- This pinion takes the motor's torque to the gear that swings a robot arm round its foot.
- Mating gear: 118 teeth, module 2.5, 20 degrees, no profile shift. The centres are 177.5 mm apart.
- Distances are from the motor's flange face, outward. The shaft ends at 4 mm and has a 22 mm socket, 30 mm deep. The mating gear's teeth lie from 35 to 65 mm. The casting's floor is at 70 mm.
- The pinion goes in with the motor through a 74 mm hole.
- Torque: 32 N m continuous, and 65 N m when the brake stops the arm. It reverses all the time.
- It runs in oil at up to 2,920 rpm. Tooth grinding is not available.
- Quantity: 1,500 a year.

Twice the centre distance over the module is 142 teeth, so the pinion has 24. It measures 65 mm over the tips and passes the 74 mm hole with 4.5 mm to spare all round. The teeth are 34 mm wide, 2 mm more than the gear at each end, so small errors in height do not narrow the contact.

I turn it from 16MnCr5 bar, hob it and case-harden it. The teeth stay as hardened, so each is cut 0.1 mm thin to leave play.

The shank is ground to 22.03 mm and shrunk into the socket. It is 29 mm long, so the 32 mm neck meets the shaft's end before the shank bottoms. At 65 N m the tooth force is 65 / 0.030 / cos 20° = 2.3 kN. It acts 46 mm from the shaft's mouth and bends the shank there with about 100 MPa, before the notch effect of the step.

The model, in build123d:

```python
"""Axis 1 pinion. The motor's flange face is at z = 0, and outward is -z."""

import math
from typing import NamedTuple
from build123d import *

PITCH = {3: 0.5, 4: 0.7, 5: 0.8, 6: 1, 8: 1.25, 10: 1.5, 12: 1.75, 16: 2, 20: 2.5, 24: 3}
TAP_DRILL = {3: 2.5, 4: 3.3, 5: 4.2, 6: 5, 8: 6.8, 10: 8.5, 12: 10.2, 16: 14, 20: 17.5, 24: 21}
CLEARANCE = {3: 3.4, 4: 4.5, 5: 5.5, 6: 6.6, 8: 9, 10: 11, 12: 13.5, 16: 17.5, 20: 22}
LEAD_IN = 0.8
PRESS = 0.03  # on a pressed shaft's diameter
CUT = Mode.SUBTRACT
CENTRE = (0, 0)


def spot(axis, across, level):
    u, v = across
    return Vector({"X": (level, u, v), "Y": (u, level, v), "Z": (u, v, level)}[axis])


def polar(radius, angle, about=CENTRE):
    return about[0] + radius * math.cos(math.radians(angle)), about[1] + radius * math.sin(math.radians(angle))


def ring_of(count, circle, first=0, about=CENTRE):
    return tuple(polar(circle / 2, first + 360 * k / count, about) for k in range(count))


def facing(at, z, x=None):
    """The place of a piece whose own z points along z."""
    return Plane(at, x_dir=x or ((0, 1, 0) if abs(Vector(z).X) > 0.9 else (1, 0, 0)), z_dir=z).location


class Drilling(NamedTuple):
    """A drilled hole; tapped to the depth of its thread, or reamed."""
    at: Vector
    along: Vector
    d: float
    depth: float
    tap: float = 0
    thread: float = 0
    pitch: float = 0
    reamed: bool = False


def hole(axis, across, mouth, floor, d, reamed=False):
    return Drilling(spot(axis, across, mouth), spot(axis, CENTRE, floor - mouth).normalized(), d, abs(floor - mouth), reamed=reamed)


def tapped_hole(axis, across, mouth, floor, m, fine=0):
    pitch, plain = fine or PITCH[m], hole(axis, across, mouth, floor, m - fine if fine else TAP_DRILL[m])
    return plain._replace(depth=plain.depth + 2 * pitch, tap=m, thread=plain.depth, pitch=pitch)


class Screws(NamedTuple):
    """A pattern of screws: their heads bear at the level of seat, and their threads begin at joint."""
    axis: str
    points: tuple
    seat: float
    joint: float
    m: int
    length: int

    @property
    def way(self):
        return math.copysign(1, self.joint - self.seat)

    @property
    def places(self):
        return [facing(spot(self.axis, p, self.seat), spot(self.axis, CENTRE, -self.way)) for p in self.points]

    def clear(self, d=0):
        return [hole(self.axis, p, self.seat, self.joint, d or CLEARANCE[self.m]) for p in self.points]

    def tapped(self, through=0):
        depth = (through or self.length - abs(self.joint - self.seat)) + 2 * PITCH[self.m]
        return [tapped_hole(self.axis, p, self.joint, self.joint + self.way * depth, self.m) for p in self.points]

    def counterbores(self, mouth, d):
        return [Seat(self.axis, p, mouth, self.seat, d, 0, False) for p in self.points]


class Seat(NamedTuple):
    """A milled or ground bore with a flat floor and a lead-in; cored in a casting, or cut from the solid."""
    axis: str
    at: tuple
    mouth: float
    floor: float
    d: float
    lead: float = LEAD_IN
    cored: bool = True


class Teeth(NamedTuple):
    """Involute spur teeth; backlash comes off each tooth's thickness."""
    module: float
    count: int
    shift: float = 0
    angle: int = 20
    backlash: float = 0.06

    @property
    def radius(self):
        return self.module * self.count / 2

    @property
    def tip(self):
        return self.radius + self.module * (1 + self.shift)


class Motor(NamedTuple):
    """A servo motor, from its flange face at z = 0 back to the seat of its cover."""
    name: str
    side: int
    corners: int
    circle: int
    m: int
    pilot: int
    length: int
    shaft: int
    socket: int
    rotor: int
    plugs: int
    cover_screws: int
    kg: float
    plug_pair: tuple = ("Large power plug", "Signal plug")

    @property
    def box_ring(self):
        return self.side - 32

    @property
    def flange_ring(self):
        return min(self.box_ring, self.pilot + 18)

    def sockets(self):
        """Each plug, and its place in the mouth of its socket."""
        return {plug: facing((self.side / 2 + SOCKET_BOSS, MOTOR_PLUGS[plug][0], self.plugs), FORE) for plug in self.plug_pair}

    def screws(self):
        return Screws("Z", ring_of(4, self.circle, 45), 2.5 * self.m - 8, 0, self.m, int(2.5 * self.m + 10))

    def cover(self):
        points = ring_of(8, self.side - 16, 45)[:7] if self.cover_screws == 7 else ring_of(4, self.side - 16)
        return Screws("Z", points, 5, 0, 5, 12)


def stepped(start, steps, lead=LEAD_IN):
    """One side of a turned profile from the level start, through steps of (diameter, to level); lead chamfers both ends (negative in a bore)."""
    points = []
    for d, end in steps:
        points += [(d / 2, start), (d / 2, end)]
        start = end
    (r0, z0), (r1, z1) = points[0], points[-1]
    return [(r0 - lead, z0), (r0, z0 + abs(lead)), *points[1:-1], (r1, z1 - abs(lead)), (r1 - lead, z1)] if lead else points


FORE = (1, 0, 0)
LARGE = Motor("AC servo motor 4.5 kW 32 N m 4000 rpm with 24 V brake 65 N m and resolver", 175, 228, 200, 12, 100, 276, 42, 22, 100, 250, 7, 25)
MOTOR_PILOT = 4
MOTOR_SOCKET = 30
SOCKET_BOSS = 5
MOTOR_PLUGS = {"Large power plug": (14, 23, 28), "Small power plug": (11, 17, 21), "Signal plug": (-12, 12, 15),  # off the motor's middle, nose, grip
               "Push-pull power plug": (11, 16, 20), "Push-pull signal plug": (-12, 12, 15)}
PINION_1 = Teeth(2.5, 24, backlash=0.1)
PINION_1_FACE = (-67, -33)
PINION_SHANK = (-MOTOR_PILOT, MOTOR_SOCKET - MOTOR_PILOT - 1)
PINION_1_PROFILE = stepped(PINION_1_FACE[0], ((2 * PINION_1.tip, PINION_1_FACE[1]), (32, PINION_SHANK[0]), (LARGE.socket + PRESS, PINION_SHANK[1])))


def outline(corners):
    """A face through corners (u, v), or (u, v, radius) where one is rounded."""
    points, turns = [Vector(c[0], c[1]) for c in corners], []
    for k, (corner, p) in enumerate(zip(corners, points)):
        if len(corner) < 3:
            turns.append((p,))
            continue
        back, on = (points[k - 1] - p).normalized(), (points[(k + 1) % len(points)] - p).normalized()
        half, r = math.radians(back.get_angle(on)) / 2, corner[2]
        turns.append((p + back * (r / math.tan(half)), p + (back + on).normalized() * (r / math.sin(half) - r), p + on * (r / math.tan(half))))
    edges = []
    for turn, following in zip(turns, (*turns[1:], turns[0])):
        if len(turn) == 3:
            edges.append(Edge.make_three_point_arc(*turn))
        if (turn[-1] - following[0]).length > 1e-6:
            edges.append(Edge.make_line(turn[-1], following[0]))
    return Face(Wire(edges))


def laid(face, axis, level):
    return Pos(spot(axis, CENTRE, level)) * {"X": Plane.YZ, "Y": Plane.XZ, "Z": Plane.XY}[axis].location * face


def each(things):
    return things if isinstance(things, list) else [things]


def slab(faces, axis, start, end, mode=Mode.ADD, place=Location()):
    """Extrudes one sketch, or several, between two levels."""
    faces = [place * laid(f, axis, start) for f in each(faces)]
    way = (place * Pos(spot(axis, CENTRE, end - start))).position - place.position
    extrude(faces, way.length, dir=way.normalized(), mode=mode)


def turned(profile, axis="Z", at=CENTRE, mode=Mode.ADD, place=Location()):
    """Revolves a profile of (radius, level)."""
    on = place * facing(spot(axis, at, 0), spot(axis, CENTRE, 1))
    revolve(on * laid(outline(profile), "Y", 0), on.z_axis, mode=mode)


def lathed(outside, inside=()):
    turned([*outside, *(inside[::-1] or ((0, outside[-1][1]), (0, outside[0][1])))])


def toothed(teeth):
    """The face of a spur gear, with a tooth on +x; the tips run past the blank."""
    pressure = math.radians(teeth.angle)
    base, root, tip = teeth.radius * math.cos(pressure), teeth.tip - 2.25 * teeth.module, teeth.tip + 0.1
    thickness = teeth.module * (math.pi / 2 + 2 * teeth.shift * math.tan(pressure)) - teeth.backlash

    def half(r):
        roll = math.acos(min(base / r, 1))
        return math.degrees(thickness / 2 / teeth.radius + math.tan(pressure) - pressure - math.tan(roll) + roll)

    def flank(points):
        """On a large wheel the involute is an arc, within 0.01 mm."""
        return Edge.make_spline(points) if teeth.count < 80 else Edge.make_three_point_arc(*points[::3])

    radii, edges = [root + (tip - root) * k / 6 for k in range(7)], []
    for k in range(teeth.count):
        rising, falling = ([Vector(polar(r, 360 * k / teeth.count + side * half(r))) for r in radii] for side in (-1, 1))
        edges += [flank(rising), Edge.make_line(rising[-1], falling[-1]), flank(falling[::-1]),
                  Edge.make_line(falling[0], polar(root, 360 * (k + 1) / teeth.count - half(root)))]
    return Face(Wire(edges))


def hobbed(teeth, start, end):
    slab(Face(Wire.make_circle(teeth.tip + 2), [toothed(teeth).outer_wire()]), "Z", start, end, CUT)


profile = PINION_1_PROFILE
teeth = PINION_1
face = PINION_1_FACE

with BuildPart() as pinion:
    lathed(profile)
    hobbed(teeth, *face)

result = pinion.part
```
